Design the swinging carrier that opens a breaker pole's contacts. Datum: pivot, switched on; x, y in mm, z from the base's flank. It opens 24° anticlockwise.

- Pivot: 3 mm steel pin up to z 22.8; 5.55 mm bores in drive lever (z 18.5-23.2) and cover (z 23.4-25).
- Latch: 3.35 mm axle at (8, 14), z 10.5-18.5; its peg rests at y 14.8. Through it a spring pushes with 17 N, 15 mm above the pivot.
- Bypass leaf: clips on with a 2.85 mm gap, x -0.2 to 2.65, y -10.5 to -7, z 18.5-23.3. Shield it from the main arc (z below 16) down to y -30.
- Contact arm: z 12.5-14.5, edge at x -2.5. Throw it open after 7°, against 125 Nmm.
- Drive lever's slot: 4.1 mm wide, radius 9.3, from 56.5° to 85° between the centres of its round ends, z 21.2-23.2.
- Flag's slot: 3 mm wide, radius 22, at 93°, z 21.2-23.2. There, also push back the closing contact (z 12.4-16.4).
- Case post, up to z 18.3, stops the swing at radius 9, 2 mm beyond the 108° line.
- 300,000 a year.

Everything that must move together when the pole opens is moulded in one piece of PA6-GF30: a plate 1.8 mm thick with pegs and sleeves on both sides. All of them point along the pivot, so the mould needs no slides.

The sleeve is 10.2 mm long, 5.4 mm outside and 3.1 mm inside. It runs on the pin within and in the cover without, so it is held at both ends of the mechanism, and the drive lever turns on it. The latch's bore is 7.8 mm deep, because the 17 N spring pushes on the latch beside the plate and would tilt a short axle.

The plate's lower end is the shield, between main arc and bypass leaf. A 3.2 mm peg throws the arm: 125 Nmm / 6.5 mm = 19 N, which at 3 mm from the plate gives about 18 MPa.

A 3.5 mm dog runs in the drive lever's slot. If a contact welds, the carrier can't open fully, and the dog stops the lever short of off. The plate's upper edge sets the latch's bite.

The part in build123d (millimetres):

```python
"""Carrier. Its sleeve runs on the pin and in the cover. It carries the latch, and the bypass leaf behind a shield;
switched off, its peg throws the contact arm open and its head lifts the closing leaf"""

from collections import namedtuple
from math import atan2, cos, degrees, dist, radians, sin
from build123d import *

def polar(radius, angle, origin=(0, 0)):
    return origin[0] + radius * cos(radians(angle)), origin[1] + radius * sin(radians(angle))


def heading(a, b):
    return degrees(atan2(b[1] - a[1], b[0] - a[0]))


POLE = 27
MID = POLE / 2
FLOOR = 2
DRAFT = 0.6
PIVOT = (33, 66)
PIN_D = 3
PIN_LONG = 20
PIN_Z = 2.8
JOURNAL_D = 5.4
ARM_Z = (12.5, 14.5)
CARRIER_Z = (16.5, 18.3)
LEVER_Z = (21.2, 23.2)
CARRIER_SWING = 24
LOST_MOTION = 7
ARM_REACH = 27
SPUR_WIDE = 4
STOP_ANGLE = 108
STUD_D = 2.5
LATCH_PIVOT = (8, 14)
AXLE_D = 3.5
AXLE_Z = 10.5
DOG_R, DOG_ANGLE, DOG_D = 9.3, 60, 3.5
REST_Y = 14.8
FLAG_PEG = polar(22, 93)
Magnet = namedtuple("Magnet", "x y long thick d sleeve core recess stroke seat end tip")
RELEASE = Magnet(x=25.8, y=55.5, long=38, thick=2, d=8, sleeve=9.4, core=14, recess=7, stroke=7, seat=30, end=42, tip=0.4)
HORN_Z = (MID - 3, MID + 3)
FIXED = dict(path=[(RELEASE.x + 0.6, RELEASE.y + 2.6), (RELEASE.x + 0.6, 33.5), (21.2, 33.5), (17.3, 45)], thick=1.2, radius=1.2, z=(HORN_Z[0], 23))
TIP_THICK = 1
TIP_X = RELEASE.x + FIXED["thick"]
BYPASS_X = TIP_X + 2 * TIP_THICK + 0.2 - PIVOT[0]
BYPASS_LEAF = dict(path=[(2.85, -10.5), (2.85, -5.5), (-0.4, -5.5), (-0.4, -11.5), (BYPASS_X, 3.5 - ARM_REACH), (BYPASS_X, -2.5 - ARM_REACH)], thick=0.4, radius=1.2, z=(18.5, 23.3))


def shape(*corners):
    """A flat shape through its corners, (x, y) or (x, y, radius)."""
    with BuildSketch() as flat:
        Polygon(*[c[:2] for c in corners], align=None)
        for x, y, radius in [c for c in corners if len(c) == 3]:
            fillet(flat.vertices().sort_by_distance((x, y, 0))[0], radius)
    return flat.face()


def rect(x0, x1, y0, y1):
    return shape((x0, y0), (x1, y0), (x1, y1), (x0, y1))


def disc(centre, d):
    return Face(Wire.make_circle(d / 2, Plane((*centre, 0))))


def bar(a, b, wide):
    with BuildSketch() as flat:
        with Locations(Pos(*a) * Rot(0, 0, heading(a, b)) * Pos(dist(a, b) / 2, 0)):
            SlotCenterToCenter(dist(a, b), wide)
    return flat.face()


def pad(shapes, start, end, slope=DRAFT, mode=Mode.ADD, plane=Plane.XY, true_at=None):
    """Extrudes flat shapes from one height to another; they narrow on the way by the draft."""
    way, solids = plane.z_dir * (1 if end > start else -1), []
    neutral = Plane(plane.offset(start if true_at is None else true_at).origin, z_dir=way)
    for flat in shapes if isinstance(shapes, list) else [shapes]:
        solid = Solid.extrude(plane.offset(start) * flat, way * abs(end - start))
        solids.append(solid.draft([f for f in solid.faces() if abs(f.normal_at().dot(way)) < 0.5], neutral, slope) if slope else solid)
    add(solids, mode=mode)


def pocket(shapes, start, end, slope=DRAFT, plane=Plane.XY):
    pad(shapes, start, end, slope, Mode.SUBTRACT, plane)


peg = Rot(0, 0, -LOST_MOTION) * disc((-4.1, -6.5), 3.2)
shield = shape((-3, -10.6), (-4.2, -20), (-4.2, -31.5, 1), (-0.5, -31.5, 1), (5, -12, 3), (5, -3, 2), (0, 0), (-3.5, 0), (-6.3, -4.4, 1), (-6.3, -6.7, 1))
with BuildPart() as carrier:
    pad([disc((0, 0), JOURNAL_D + 3), bar((0, 0), LATCH_PIVOT, 5.6), shape((0, 0), (LATCH_PIVOT[0], REST_Y), (-1, REST_Y)), shield,
         bar((0, 0), polar(12, STOP_ANGLE - CARRIER_SWING), SPUR_WIDE), bar((FLAG_PEG[0], 13.2), FLAG_PEG, 3.4), peg], *CARRIER_Z, 0)
    pad(disc((0, 0), JOURNAL_D), ARM_Z[1] + 0.15, POLE - FLOOR - 0.15, 0)
    pad(peg, CARRIER_Z[0], ARM_Z[0])
    pad(disc(FLAG_PEG, 3.4), CARRIER_Z[0], ARM_Z[1] + 0.4, 0)
    pad(disc(LATCH_PIVOT, AXLE_D + 2.7), CARRIER_Z[0], AXLE_Z)
    pad(disc(LATCH_PIVOT, AXLE_D + 2.7), *CARRIER_Z, 0)
    pad([disc(FLAG_PEG, STUD_D), disc(polar(DOG_R, DOG_ANGLE), DOG_D)], CARRIER_Z[1], LEVER_Z[1], true_at=LEVER_Z[0])
    pad(rect(-0.25, 2.75, -10.5, -7.1), CARRIER_Z[1], BYPASS_LEAF["z"][1], true_at=BYPASS_LEAF["z"][1] + 3)
    pocket(disc((0, 0), PIN_D + 0.1), ARM_Z[1], PIN_Z + PIN_LONG + 0.4, 0)
    pocket(disc(LATCH_PIVOT, AXLE_D), AXLE_Z, CARRIER_Z[1], 0)

result = carrier.part
```
